This housing joins a robot's elbow joint to its forearm drive. Datum: the forearm's axis (x, forward), at the point 210 mm above the elbow's axis, which runs along y.

- Elbow reducer: 240 mm register; sixteen M10 on a 261 mm circle at y = -92. Its motor flange closes the other side at y = -24, with eight M8 on a 262 mm circle and an O-ring in the same bore.
- Forearm reducer: 144 mm register, entering from the front and seating at x = 225; eight M8 on a 130 mm circle, from behind.
- Three motor shafts along x, 90 mm from the forearm's axis, at 49°, 180° and -49° from +y. Pinions 66, 76 and 88 mm across; largest wheel 122 mm. Inside the housing the gears take x = 122 to 175, in grease. The motors' plate closes the rear at x = 122, with six M6 and two 8 mm pins.
- Cable brackets, on M6: four at y = -157, two at y = -104, six at x = 192. One M8 at x = 226 takes the user's own brackets. Two M10 grease plugs in the gear room's front wall, and two 4 mm holes for the zero gauge.
- Peak elbow torque 3,675 N m. At the end stop it puts 24 kN on a pin in a 38 mm steel bush, 162 mm from the elbow's axis and 30° above forward. In a crash the load rises to 35 kN, at about y = -143; there the pin bends, and the housing must not yield first.
- Its weight loads the shoulder. 800 a year.

Weight decides the material: aluminium A356 in T6. The closed gear room and the two large bores suit a cored sand casting, which 800 a year pays for.

The elbow ring is 20 mm thick round its bore, enough to centre the M10 threads. The gear case follows the three pinions as rounded lobes, with 3 to 5 mm of air round each pinion and a 14 mm front wall. The nose round the forearm reducer is 9 mm thick, and 11 mm at its front collar.

Ring and gear case lie at right angles, so all the elbow torque crosses the neck between them. A web 65 mm thick carries it, with a channel-shaped keel under case and nose. The neck's rear edge is a round saddle, R10 to R16, because a sharp corner there would start a crack. The bush sits 58 mm deep in the same web.

Bores and faces are milled after casting.

The model, in build123d:

```python
"""Elbow housing."""

import math
from collections import namedtuple
from functools import cache
from build123d import *

Holes = namedtuple("Holes", "face level points kind size depth through sunk", defaults=(False, 0))
Gear = namedtuple("Gear", "teeth width backlash bore key hub hub_long nose", defaults=(0, 0, 0))
Pin = namedtuple("Pin", "size length sunk")


def polar(radius, angle):
    return radius * math.cos(math.radians(angle)), radius * math.sin(math.radians(angle))


def ring(radius, angles, start=0, at=(0, 0)):
    """Points on a circle: a count of even steps, or the angles themselves."""
    angles = [360 * k / angles for k in range(angles)] if isinstance(angles, int) else angles
    return [(at[0] + u, at[1] + v) for u, v in (polar(radius, start + a) for a in angles)]


def grid(us, vs):
    return [(u, v) for u in us for v in vs]


def oblong(u0, u1, v0, v1, radius=0):
    return [(u0, v0, radius), (u1, v0, radius), (u1, v1, radius), (u0, v1, radius)]


SHOULDER_X = 145
SHOULDER_Z = 540
LOWER_ARM = 870
ELBOW_OFFSET = 210
FOREARM = 1025
ELBOW = (0, -ELBOW_OFFSET)
MILLED_PLAY = 0.06
LEAD_IN = 0.5
DRAFT = 1.5
COVER_SHEET, STAY_SHEET = 4, 6
PITCH = {3: 0.5, 4: 0.7, 5: 0.8, 6: 1, 8: 1.25, 10: 1.5, 12: 1.75, 14: 2}
CLEARANCE = {3: 3.4, 4: 4.5, 5: 5.5, 6: 6.6, 8: 9, 10: 11, 12: 13.5, 14: 15.5, 20: 22}
HEAD = {3: 5.5, 4: 7, 5: 8.5, 6: 10, 8: 13, 10: 16, 12: 18, 14: 21}  # ISO 4762
PLUG = 10
GREASE_WAY = 8.5
PLUG_SINK = (13, 18)
JOINT_PIN = Pin(8, 20, 12)
MODULE = 2
J1_BACKLASH = 0.12
WRIST_BACKLASH = 0.1
SIDE_BACKLASH = 0.07
GEARS = {
    "J1 wheel": Gear(104, 14, J1_BACKLASH, 90, 10), "J1 pinion": Gear(36, 16, J1_BACKLASH, 35, 10, 52, 55, 1),
    "J4 wheel": Gear(59, 12, WRIST_BACKLASH, 46, 6), "J4 pinion": Gear(31, 14, WRIST_BACKLASH, 22, 6, 36, 43),
    "J5 wheel": Gear(54, 12, WRIST_BACKLASH, 25, 5, 28.5, 0, 4), "J5 pinion": Gear(36, 14, WRIST_BACKLASH, 22, 6, 36, 27, 16),
    "J6 wheel": Gear(48, 12, WRIST_BACKLASH, 12, 4, 14.5, 0, 1), "J6 pinion": Gear(42, 14, WRIST_BACKLASH, 22, 6, 36, 8, 35),
    "Side gear": Gear(22, 10, SIDE_BACKLASH, 12, 4, 24, 2.5), "Idler": Gear(22, 10, SIDE_BACKLASH, 21, 0, 32, 1.5, 1.5),
}
ELBOW_PIN_R = 162
ELBOW_PIN_ANGLE = 30
STOP_BUSH = (38, 75)
BUSH_PROUD = 17
PLATE_R = 183
SKIRT_R = 224
DRUM_R = 180
HUB_R = 155
TOP_R = 120
RING_NEAR, RING_FAR, RING_R, RING_BORE = -92, -24, 140, 120
MOTOR_FACE = 106
CASE_REAR = 122
CASE_FLOOR = 178
CASE_FRONT = 192
J4_SEAT = 225
NOSE_END = 299.5
NOSE_R, NOSE_BORE, SLEEVE_ROOM_R, WHEEL_ROOM_R = 83, 72, 48, 75
NOSE_STRIP = oblong(-14, 14, 76, NOSE_R + 1, 2)
SCREW_FLOOR, SCREW_FLOOR_R = 184, 73.5  # the machined floor under the J4 reducer's screws keeps their heads 4 clear of the wheel
NOSE = [(0, CASE_FRONT - 6), (NOSE_R + 7, CASE_FRONT - 6), (NOSE_R + 7, CASE_FRONT), (NOSE_R - 2, CASE_FRONT, 8), (NOSE_R - 2, 272), (NOSE_R, 275), (NOSE_R, NOSE_END), (0, NOSE_END)]
WRIST_MOTOR_ANGLES = {"J4": 49, "J5": 180, "J6": -49}
WRIST_MOTOR_AT = {j: polar(MODULE * (GEARS[f"{j} wheel"].teeth + GEARS[f"{j} pinion"].teeth) / 2, a) for j, a in WRIST_MOTOR_ANGLES.items()}
LOBE_R, PINION_WAY_R = {"J4": 52, "J5": 60, "J6": 62}, {"J4": 36, "J5": 42, "J6": 48}
ELBOW_WEB = {side: [toe, (CASE_REAR + inset, saddle, radius), (CASE_REAR + inset, -60), (CASE_FRONT - inset, -60), (CASE_FRONT - inset, -120, 20), (158 - inset, -178, 60), (138 - inset, -236)]
             for side, inset, toe, saddle, radius in ((RING_FAR, 2, (46, -78), -113, 10), (RING_NEAR + 3, 4, (20, -73), -88, 16))}
ELBOW_KEEL = [(-56, 126, 262, -54, 52), (-126, 126, 216, -80, 46), (-160, 140, 190, -80, 10), (-182, 141, 169, -78, -28), (-206, 128, 146, -76, -30)]
KEEL_POCKET = oblong(152, 290, RING_FAR - 3, 20, 12)
GUIDE_PAD_FACE, GUIDE_PAD, ARM_PAD_FACE, ARM_PAD = -157, oblong(124, 190, -34, 42, 8), -104, oblong(124, 176, 40, 116, 8)
COVER_WEB = oblong(-52, 60, 40, 119, 8)
RING_EAR_ANGLE = 132
RING_EAR = [ELBOW, *ring(RING_R - 4, [-32], RING_EAR_ANGLE, ELBOW), (*ring(RING_R + 24, [0], RING_EAR_ANGLE, ELBOW)[0], 16), *ring(RING_R - 4, [32], RING_EAR_ANGLE, ELBOW)]
NOSE_EAR, NOSE_EAR_TAP = [(50, 0), (136, 6, 10), (136, 30, 12), (100, 58, 10), (50, 58)], Holes("+x", 226, [(122, 21)], "tap", 8, 14, True)  # takes the user's own brackets
J3_CASE_TAPS = Holes("-y", RING_NEAR, ring(130.5, 16, at=ELBOW), "tap", 10, 23)
J3_FLANGE_BACK = -15
RING_LEAD_IN = 2
J3_FLANGE_BOLTS = Holes("+y", J3_FLANGE_BACK, ring(131, 8, 22.5, ELBOW), "clear", 8, J3_FLANGE_BACK - RING_FAR, True)
J3_FLANGE_TAPS = Holes("+y", RING_FAR, J3_FLANGE_BOLTS.points, "tap", 8, 20)
MOTOR_PLATE_BOLTS = Holes("-x", MOTOR_FACE, [(86, 0), (108, 0), *ring(85, [100, 131, -131]), polar(92, -95)], "clear", 6, CASE_REAR - MOTOR_FACE, True, 7)
MOTOR_PLATE_TAPS = Holes("-x", CASE_REAR, MOTOR_PLATE_BOLTS.points, "tap", 6, 14)
CASE_DOWELS = Holes("-x", CASE_REAR, ring(85, [115, -115]), "ream", JOINT_PIN.size, JOINT_PIN.sunk)  # for a round dowel and a diamond pin
J4_CASE_CIRCLE, J4_CASE_TURN = 65, WRIST_MOTOR_ANGLES["J4"] - 22.5  # a key passes the J4 wheel
J4_CASE_BOLTS = Holes("-x", SCREW_FLOOR, ring(J4_CASE_CIRCLE, 8, J4_CASE_TURN), "clear", 8, J4_SEAT - SCREW_FLOOR, True)
PLUG_BOSS = [(0, CASE_FRONT - 2), (19, CASE_FRONT - 2), (19, CASE_FRONT), (14, CASE_FRONT, 3), (13, CASE_FRONT + 10, 3), (0, CASE_FRONT + 10)]
CASE_PLUGS = Holes("+x", PLUG_BOSS[-1][1], ring(116, [180, -55]), "tap", PLUG, PLUG_BOSS[-1][1] - CASE_FLOOR, True)
GUIDE_SLANT = 30
GUIDE_THICK = STAY_SHEET
GUIDE_BOLTS = Holes("-y", GUIDE_PAD_FACE - GUIDE_THICK, [(134, 56), (162, 72), (112, 98), (140, 112)], "clear", 6, GUIDE_THICK, True)
GUIDE_TAPS = Holes("-y", GUIDE_PAD_FACE, [polar(math.hypot(u, v), math.degrees(math.atan2(v, u)) - GUIDE_SLANT) for u, v in GUIDE_BOLTS.points], "tap", 6, 12)
CLAMP_ARM_THICK = STAY_SHEET
CLAMP_ARM_BOLTS = Holes("-y", ARM_PAD_FACE - CLAMP_ARM_THICK, grid((136, 164), (102,)), "clear", 6, CLAMP_ARM_THICK, True)
CLAMP_ARM_TAPS = Holes("-y", ARM_PAD_FACE, CLAMP_ARM_BOLTS.points, "tap", 6, 10, True)
LID_THICK = COVER_SHEET
LID_BOLTS = Holes("+x", CASE_FRONT + LID_THICK, [(-32, 107), (45, 107)], "clear", 6, LID_THICK, True)
LOOP_THICK = STAY_SHEET
LOOP_BOLTS = Holes("+x", CASE_FRONT + LOOP_THICK, [(78, 102), (98, 82)], "clear", 6, LOOP_THICK, True)
OUTLET_BOLTS = Holes("+x", CASE_FRONT + LID_THICK, [(110, -54), (110, -78)], "clear", 6, LID_THICK, True)
FRONT_TAPS = Holes("+x", CASE_FRONT, LID_BOLTS.points + LOOP_BOLTS.points + OUTLET_BOLTS.points, "tap", 6, 10)
BUSH_SEAT = Holes("-y", RING_NEAR + 3, ring(ELBOW_PIN_R, [ELBOW_PIN_ANGLE], at=ELBOW), "ream", STOP_BUSH[0], STOP_BUSH[1] - BUSH_PROUD)
ROOT_FACE = 315 - FOREARM
ROOT_R = 74
HEAD_R = 52
CHEEK = [(-47, 47, 36), (-47, -84, 40), (-32, -124, 14), (32, -124, 14), (47, -84, 40), (47, 47, 36)]
SEAT_R = 68
FLANGE_R = 50
ZERO_HOLES = {piece: [Holes(face, level, [at], "ream", 4, depth) for face, level, at, depth in rows] for piece, rows in {
    "Reducer plate": [("+y", PLATE_R, (0, 204), 8)],
    "Turret": [("+y", SKIRT_R, (0, 278), 8), ("-x", SHOULDER_X - DRUM_R - 1, (-80, SHOULDER_Z), 8)],
    "Lower arm": [("-x", -HUB_R, (-138, 0), 8), ("-x", -TOP_R, (-142, LOWER_ARM), 8)],
    "Elbow housing": [("-x", -RING_R - 1, (-52, -ELBOW_OFFSET), 8), ("+z", NOSE_R + 1, (290, 0), 6)],
    "Forearm": [("+z", ROOT_R + 2, (ROOT_FACE + 10, 0), 6), ("-z", -HEAD_R, (0, 24), 4)],
    "Wrist housing": [("-x", CHEEK[0][0], (49, 0), 4), ("-x", -SEAT_R, (0, -121), 4)],
    "Tool flange": [("-x", -FLANGE_R, (0, 7), 3)],
}.items()}


def plane(axis, level=0):
    """Sketch plane square to an axis: u, v are y, z across x; x, z across y; x, y across z."""
    return {"x": Plane.YZ.offset(level), "y": Plane.XZ.offset(-level), "z": Plane.XY.offset(level)}[axis[-1]]


def way(face):
    return Vector(*[float(a == face[-1]) for a in "xyz"]) * (-1 if face[0] == "-" else 1)


def seat(face, level=0, at=(0, 0), turn=0):
    """A place on a face: z looks out of it, x lies at the angle turn from u toward v."""
    on = plane(face, level)
    return Plane(on.from_local_coords(at), plane(face).from_local_coords(polar(1, turn)), way(face)).location


def outline(points):
    """A face from corners (u, v) or (u, v, radius)."""
    stops = []
    for before, corner, after in zip(points[-1:] + points[:-1], points, points[1:] + points[:1]):
        here, radius = Vector(corner[:2]), corner[2] if len(corner) > 2 else 0
        a, b = (Vector(before[:2]) - here).normalized(), (Vector(after[:2]) - here).normalized()
        half = math.radians(a.get_angle(b)) / 2
        reach = radius / math.tan(half)
        stops.append([here + a * reach, here + (a + b).normalized() * (radius / math.sin(half) - radius), here + b * reach] if radius else [here])
    edges = []
    for stop, following in zip(stops, stops[1:] + stops[:1]):
        if len(stop) > 1:
            edges.append(Edge.make_three_point_arc(*stop))
        if (stop[-1] - following[0]).length > 1e-6:
            edges.append(Edge.make_line(stop[-1], following[0]))
    return Face(Wire(edges))


def wrapped(circles):
    """Corners of the outline that lies round circles (u, v, radius), given anticlockwise."""
    normals = [math.atan2(a[0] - b[0], b[1] - a[1]) + math.asin((a[2] - b[2]) / math.dist(a[:2], b[:2])) for a, b in zip(circles, circles[1:] + circles[:1])]
    turns = [(m, (n - m) % math.tau / 2) for m, n in zip(normals[-1:] + normals[:-1], normals)]
    return [(u + r * math.cos(m + half) / math.cos(half), v + r * math.sin(m + half) / math.cos(half), r) for (u, v, r), (m, half) in zip(circles, turns)]


def prism(axis, points, start, end, mode=Mode.ADD, draft=0, turn=0):
    face = plane(axis, start) * outline(points).rotate(Axis.Z, turn)
    heading = way(axis) * math.copysign(1, end - start)
    return extrude(face if face.normal_at().dot(heading) > 0 else -face, abs(end - start), taper=draft, mode=mode)


def turned(axis, profile, at=(0, 0), mode=Mode.ADD):
    """Revolves a profile of (radius, level) or (radius, level, corner radius)."""
    on = Plane(seat("+" + axis, 0, at, 200))
    return revolve(Plane(on.origin, on.x_dir, -on.y_dir) * outline(profile), Axis(on.origin, on.z_dir), mode=mode)


def disc(axis, radius, start, end, at=(0, 0), mode=Mode.ADD, inside=0):
    return turned(axis, oblong(inside, radius, start, end), at, mode)


def bore(axis, radius, mouth, floor, at=(0, 0)):
    """A seat with its lead-in."""
    lead = math.copysign(LEAD_IN, floor - mouth)
    turned(axis, [(0, mouth), (radius + LEAD_IN, mouth), (radius, mouth + lead), (radius, floor), (0, floor)], at, Mode.SUBTRACT)


def milled(radius):
    return radius + MILLED_PLAY / 2


def hole_size(row):
    return CLEARANCE[row.size] if row.kind == "clear" else row.size


def pilot(row):
    """Diameter and full depth of the drill that opens a hole."""
    if row.kind == "tap":
        return round(row.size - PITCH[row.size] + 0.01, 1), row.depth + 2 * PITCH[row.size]
    return row.size - 0.2 if row.kind == "ream" else hole_size(row), row.depth


def drill(*rows):
    for row in rows:
        radius, (core, deep) = hole_size(row) / 2, pilot(row)
        mouth = [(HEAD[row.size] / 2 + 0.5, 0), (HEAD[row.size] / 2 + 0.5, -row.sunk), (radius, -row.sunk)] if row.sunk else [(radius, 0)]
        step = [(core / 2, -row.depth), (core / 2, -deep)] if deep > row.depth else []
        point_angle = 118 if row.size in (GREASE_WAY, PLUG_SINK[0]) else 140
        tip = [(0, -row.depth)] if row.through or row.kind == "ream" else [*step, (0, -deep - core / 2 / math.tan(math.radians(point_angle / 2)))]
        tool = Solid.revolve(Plane.XZ * outline([(0, 0), *mouth, (radius, -row.depth), *tip]), 360, Axis.Z)
        with Locations(*[seat(row.face, row.level, p) for p in row.points]):
            add(tool, mode=Mode.SUBTRACT)


def gear_case():
    return wrapped([(*WRIST_MOTOR_AT[j], LOBE_R[j]) for j in LOBE_R])


def elbow_keel():
    with BuildPart() as keel:
        loft([plane("z", z) * outline(oblong(*sides, 7)) for z, *sides in ELBOW_KEEL], ruled=True)
        prism("z", KEEL_POCKET, ELBOW_KEEL[0][0], ELBOW_KEEL[-1][0], Mode.SUBTRACT)
    return keel.part


@cache
def elbow_skin():
    with BuildPart() as skin:
        prism("x", gear_case(), CASE_REAR, CASE_FRONT)
        fillet(skin.faces().sort_by(Axis.X)[-1].edges(), 2)
        turned("x", NOSE)
        turned("y", [(0, RING_NEAR), (RING_R - 1, RING_NEAR), (RING_R + 1, RING_FAR), (0, RING_FAR)], ELBOW)
        loft([plane("y", side) * outline(corners) for side, corners in ELBOW_WEB.items()], ruled=True)
        add(elbow_keel())
        prism("x", NOSE_STRIP, CASE_FRONT - 2, NOSE_END)
        prism("y", GUIDE_PAD, -125, GUIDE_PAD_FACE, draft=DRAFT)
        prism("y", ARM_PAD, ARM_PAD_FACE + CLAMP_ARM_TAPS.depth, ARM_PAD_FACE)
        prism("x", COVER_WEB, CASE_FLOOR - 2, CASE_FRONT)
        prism("y", RING_EAR, RING_FAR, RING_NEAR + 3, draft=DRAFT)
        prism("x", NOSE_EAR, NOSE_EAR_TAP.level - NOSE_EAR_TAP.depth, NOSE_EAR_TAP.level)
        for at in CASE_PLUGS.points:
            turned("x", PLUG_BOSS, at)
    return skin.part


def elbow_rooms(mode=Mode.SUBTRACT):
    # What the cores leave hollow
    turned("x", [(0, CASE_REAR), (WHEEL_ROOM_R, CASE_REAR), (WHEEL_ROOM_R - 1, CASE_FLOOR, 3), (SLEEVE_ROOM_R, CASE_FLOOR), (52, J4_SEAT + 2), (NOSE_BORE - 2, J4_SEAT + 2), (NOSE_BORE - 2, NOSE_END), (0, NOSE_END)], mode=mode)
    for joint, at in WRIST_MOTOR_AT.items():
        turned("x", [(0, CASE_REAR), (PINION_WAY_R[joint] + 1, CASE_REAR), (PINION_WAY_R[joint], CASE_FLOOR, 3), (0, CASE_FLOOR)], at, mode)
    disc("y", RING_BORE - 2, RING_NEAR, RING_FAR, ELBOW, mode)


@cache
def make_elbow_housing():
    with BuildPart() as housing:
        add(elbow_skin())
        elbow_rooms()
        bore("x", NOSE_BORE, NOSE_END, J4_SEAT)
        disc("x", SCREW_FLOOR_R, CASE_FLOOR - 4, SCREW_FLOOR, mode=Mode.SUBTRACT)
        bore("y", milled(RING_BORE), RING_NEAR, RING_FAR, ELBOW)
        turned("y", [(0, RING_FAR), (RING_BORE + RING_LEAD_IN * math.tan(math.radians(30)), RING_FAR), (RING_BORE, RING_FAR - RING_LEAD_IN), (0, RING_FAR - RING_LEAD_IN)], ELBOW, Mode.SUBTRACT)
        drill(J3_CASE_TAPS, J3_FLANGE_TAPS, MOTOR_PLATE_TAPS, CASE_DOWELS, J4_CASE_BOLTS, CASE_PLUGS, FRONT_TAPS, GUIDE_TAPS, CLAMP_ARM_TAPS, NOSE_EAR_TAP, BUSH_SEAT, *ZERO_HOLES["Elbow housing"])
    return housing.part


result = make_elbow_housing()
```
